Link the shoulder and elbow of a bench robot, 350 mm apart; 1,500 links a year. The shoulder reducer comes from below: outer ring 142 mm, twelve M5 threads on a 132 mm circle. The elbow reducer sits on top: output flange 80 mm, eight M10 threads on a 55 mm circle, its face 88 mm above the shoulder reducer's. Both need an oil-tight face.

Fixed parts lie 5 mm below the shoulder reducer's face, and the second arm turns 5 mm above the elbow's. The link may be 170 mm wide, and its shoulder end must stay within 130 mm of the axis. M10 stop screws are needed underneath, 124.5 mm from the shoulder axis, straight ahead and at 15° and 30° to each side, and on top, 129 mm back from the elbow and 22.2 to each side. Covers close the link: one over the shoulder, on four M4 threads 146 mm apart along the link and 128 mm across; a disc under the elbow, 104 mm across and 3 mm thick, on four M3 threads on a 92 mm circle; and a cap on each end, on four M4 threads 144 × 78 mm apart. Loads are 411 N m of tilt and 395 N m of drive torque at the shoulder, and 210 N m of twist from the elbow. The tool hangs 450 mm beyond, so stiffness counts most.

Stiffness in twist calls for a closed box, and a straight box can be extruded, with a die that costs far less than a casting die. I take 6063-T6, 160 × 94 mm and 512 mm long, with 12 mm decks and 6 mm sides. As a plain box it twists by about 0.24 mrad under 210 N m, or 0.11 mm at the tool. Bending stress in the full section is 2.7 MPa from the tilt and 2.1 MPa from the drive torque, so it stays under 5 MPa at the corners, where the two add up.

Two inner webs tie the decks together. They stand 84 mm apart, so they pass between the shoulder screws and leave room for the elbow's.

Each reducer sits in a register 3 mm deep with an O-ring groove, which leaves 9 mm of deck under the screws. The shoulder screws go in from inside, through twelve 11 mm holes in the top. The elbow's are reached through an 80 mm hole from below, with a shallow recess round it for a flush cover. Everything is milled from two sides, and the ends are tapped M4 for caps.

The part in CadQuery (millimetres):

```python
"""First arm. Origin: the shoulder axis on the arm's underside, 3 mm below the shoulder reducer's face; z points up, and the elbow lies at x = -350."""

import math
import cadquery as cq

L1 = 350
PITCH = {3: 0.5, 4: 0.7, 5: 0.8, 6: 1.0, 8: 1.25, 10: 1.5}
TAP_DRILL = {3: 2.5, 4: 3.3, 5: 4.2, 6: 5.0, 8: 6.8, 10: 8.5}
CLEAR = {3: 3.4, 4: 4.5, 5: 5.5, 6: 6.6, 8: 9.0, 10: 11.0}
DRILL_POINT, DRILL_PAST = 140, 3  # tap drills run three pitches past the thread
THREAD_DEPTH = {3: 6, 4: 10, 5: 12, 6: 15, 8: 17}  # of blind threads
LEAD_IN = 0.5
REGISTER_PLAY = 0.15


def circle_of(count, across, start=0):
    turns = [math.radians(start + 360 * k / count) for k in range(count)]
    return [(across / 2 * math.cos(t), across / 2 * math.sin(t)) for t in turns]


def both_sides(*spots):
    return [(x, side * y) for x, y in spots for side in (-1, 1)]


def corners(x, y, about=0):
    return both_sides((about - x, y), (about + x, y))


J1_STOP_R = 124.5
J1_STOP_TURNS = (0, -15, 15, -30, 30)  # the stop screw's hole, and spare ones that narrow the range
HAT_D = 142
HAT_RING = 118
HAT_SCREWS = circle_of(12, 132)
OUTPUT_D, OUTPUT_SEAT, OUTPUT_SCREWS = 80, 3, circle_of(8, 55, 22.5)
OUTPUT_RING, CORD, GROOVE = 34, 2, (2.8, 1.5)  # O-ring bore and cord, groove width and depth
ARM_W = 160
ARM_H = 94
ARM_END = 81
ARM_EDGE = 3
ARM_DECK, ARM_SIDE, ARM_MIDDLE, ARM_WEB, ARM_ACCESS, KEY_WAY = 12, 6, 84, 6, 80, 11
CAP_SCREWS = corners(72, 39)
SHOULDER_SCREWS = corners(73, 64)
ELBOW_COVER, ELBOW_RECESS, ELBOW_SCREWS = (104, 3), 105, circle_of(4, 92, 45)
J2_STOPS = both_sides((-221, 22.2))


def slope(degrees):
    return math.tan(math.radians(degrees))


def turned(*profile):
    """A body of revolution about z through (radius, height) corners."""
    return cq.Workplane("XZ").polyline(profile).close().revolve(360, (0, 0, 0), (0, 1, 0))


def tube(outer, inner, low, high):
    return turned((inner / 2, low), (outer / 2, low), (outer / 2, high), (inner / 2, high))


def drill_depth(size, depth):
    return depth + DRILL_PAST * PITCH[size]


def tapped_hole(size):
    """A blind thread into -z, with the tap drill's run-out and point."""
    depth = THREAD_DEPTH[size]
    core, end = TAP_DRILL[size] / 2, drill_depth(size, depth)
    return turned((0, 0), (size / 2, 0), (size / 2, -depth), (core, -depth), (core, -end), (0, -end - core / slope(DRILL_POINT / 2)))


def seat(across, depth):
    """A bore into -z with a lead-in."""
    r = across / 2
    return turned((0, 0), (r + LEAD_IN, 0), (r, -LEAD_IN), (r, -depth), (0, -depth))


def ring_groove(bore, cord=CORD, groove=GROOVE):
    """The face groove of an O-ring, into -z."""
    middle = bore + cord
    return tube(middle + groove[0], middle - groove[0], -groove[1], 0)


def top(x=0):
    return cq.Plane((x, 0, ARM_H), (1, 0, 0), (0, 0, 1))


def underside(x=0):
    return cq.Plane((x, 0, 0), (1, 0, 0), (0, 0, -1))


def placed(tool, face, spots=((0, 0),)):
    """Copies of a tool at spots on a face of the arm."""
    return cq.Workplane(face).pushPoints(spots).eachpoint(lambda spot: tool.val().moved(spot), True)


def holes(face, spots, across, depth=ARM_DECK + 1):
    """Round holes into a face of the arm."""
    return cq.Workplane(face).pushPoints(spots).circle(across / 2).extrude(-depth)


def bar(width, height, edge, y=0):
    """A rounded bar along the whole arm."""
    return (
        cq.Workplane("YZ", origin=(-L1 - ARM_END, y, ARM_H / 2))
        .rect(width, height)
        .extrude(L1 + 2 * ARM_END)
        .edges("|X")
        .fillet(edge)
    )


def arm_extrusion():
    """The extrusion: three chambers between two thick decks."""
    side = (ARM_W - ARM_MIDDLE) / 2 - ARM_WEB - ARM_SIDE
    middle = (ARM_W - side) / 2 - ARM_SIDE
    body = bar(ARM_W, ARM_H, ARM_EDGE).cut(bar(ARM_MIDDLE, ARM_H - 2 * ARM_DECK, 3))
    for y in (-middle, middle):
        body = body.cut(bar(side, ARM_H - 2 * ARM_DECK, 3, y))
    return body


ARM_ENDS = [cq.Plane((ARM_END, 0, ARM_H / 2), (0, 1, 0), (1, 0, 0)), cq.Plane((-L1 - ARM_END, 0, ARM_H / 2), (0, -1, 0), (-1, 0, 0))]
ARM_SEATS = [(underside(), HAT_D + REGISTER_PLAY, HAT_RING, HAT_SCREWS, 5), (top(-L1), OUTPUT_D, OUTPUT_RING, OUTPUT_SCREWS, 10)]
J1_STOPS = [(-J1_STOP_R * math.cos(math.radians(turn)), J1_STOP_R * math.sin(math.radians(turn))) for turn in J1_STOP_TURNS]

arm = arm_extrusion()
for face, register, ring, screws, size in ARM_SEATS:
    arm = (
        arm.cut(placed(seat(register, OUTPUT_SEAT), face))
        .cut(placed(ring_groove(ring).translate((0, 0, -OUTPUT_SEAT)), face))
        .cut(holes(face, screws, CLEAR[size]))
    )
arm = (
    arm.cut(holes(top(), HAT_SCREWS, KEY_WAY))
    .cut(holes(underside(-L1), [(0, 0)], ARM_ACCESS))
    .cut(holes(underside(-L1), [(0, 0)], ELBOW_RECESS, ELBOW_COVER[1]))
    .cut(holes(underside(-L1), ELBOW_SCREWS, 3))
    .cut(holes(top(), SHOULDER_SCREWS, 4))
    .cut(holes(underside(), J1_STOPS, 10))
    .cut(holes(top(), J2_STOPS, 10))
)
for face in ARM_ENDS:
    arm = arm.cut(placed(tapped_hole(4), face, CAP_SCREWS))

result = arm
```
